A cargo deck has a thin sheet skirt hanging round its edge, and its lower rim is floppy and sharp. Design what stiffens that rim and gives hands something to hold when the deck is lifted off.

From the deck's middle, the skirt's inner faces are 406 mm to the ends and 278 mm to the sides, with inside corners of 18 mm radius. Each end has a recess 290 mm wide, also of sheet, whose inward face is 379 mm from the middle. Its inward corners have a 4 mm radius. The part must support skirt and recesses along their lower edges.

Two people lift about 25 kg, so allow 125 N for a hand. A cable duct reaches 316 mm from the middle toward one end; keep clear of it. Splashes from below. 200 a year.

A flat ring inside the lower edge does both jobs: it holds the skirt in plane and turns a sharp edge into a lip. I cut it in one piece from 2 mm DC01, 811.8 x 555.8 mm, and it steps inward round both recesses. One closed ring ties skirt and recesses together, with no joints to line up.

The outline stays 0.1 mm off the sheet all round for welding. Its corners follow the skirt's 18 mm and the recesses' 4 mm radius.

The lip is 30 mm wide, enough for fingers. Left square, its inner edge would come sharp from the cut, just where they curl round it, so both corners of that edge are rounded by 0.5 mm before welding. The hand also comes in under the skirt and recesses, so I ask their designer to round the outward corner of their lower edges by 0.5 mm too, before welding. 125 N at its edge, spread over an 80 mm hand, gives 125 x 30 / 53 mm³ = 71 MPa. At the recesses it ends 349 mm from the middle, 33 mm clear of the duct.

The large opening isn't waste, since smaller pieces are cut from it.

The part in CadQuery (millimetres):

```python
"""Skirt flange. It stiffens the skirt's lower edge and both bays, and is what a hand grips there."""

import cadquery as cq

WELD_GAP = 0.1  # fit-up of welded pieces
WALL_T = 2  # sheet of the skirt, the recesses and this flange
OPENING_R = 10
DECK_L = 816
DECK_W = 560
DECK_R = 20
SKIRT_FLANGE_W = 30
GRIP_EDGE_R = 0.5  # both corners of the inner edge, where fingers curl round it
STOP_BAY_W = 290
STOP_BAY_DEEP = 27
STOP_BAY_X = DECK_L / 2 - STOP_BAY_DEEP


def skirt_corners(inset):
    """The plan of the skirt's inside and its two bays, drawn in by so much."""
    x, y, bay_x, bay_y = DECK_L / 2 - WALL_T - inset, DECK_W / 2 - WALL_T - inset, STOP_BAY_X - WALL_T - inset, STOP_BAY_W / 2 + inset
    quarter = [(bay_x, bay_y), (x, bay_y), (x, y)]
    half = quarter + [(-p[0], p[1]) for p in reversed(quarter)]
    return half + [(-p[0], -p[1]) for p in half]


flange = (
    cq.Workplane("XY")
    .polyline(skirt_corners(WELD_GAP))
    .close()
    .extrude(WALL_T)
    .edges("|Z and (not (<X or >X))")  # inner corners of the bays
    .fillet(2 * WALL_T)
    .edges("|Z and (<Y or >Y)")
    .fillet(DECK_R - WALL_T - WELD_GAP)
)

opening = (
    cq.Workplane("XY")
    .polyline(skirt_corners(WELD_GAP + SKIRT_FLANGE_W))
    .close()
    .extrude(WALL_T)
    .edges("|Z and (not (<Y or >Y))")
    .fillet(OPENING_R)
    .edges("|Z and (<Y or >Y)")
    .fillet(DECK_R)
)

flange = flange.cut(opening)
grip_edges = [e for face in flange.faces("|Z").vals() for wire in face.innerWires() for e in wire.Edges()]
flange = flange.newObject(grip_edges).fillet(GRIP_EDGE_R)

result = flange
```
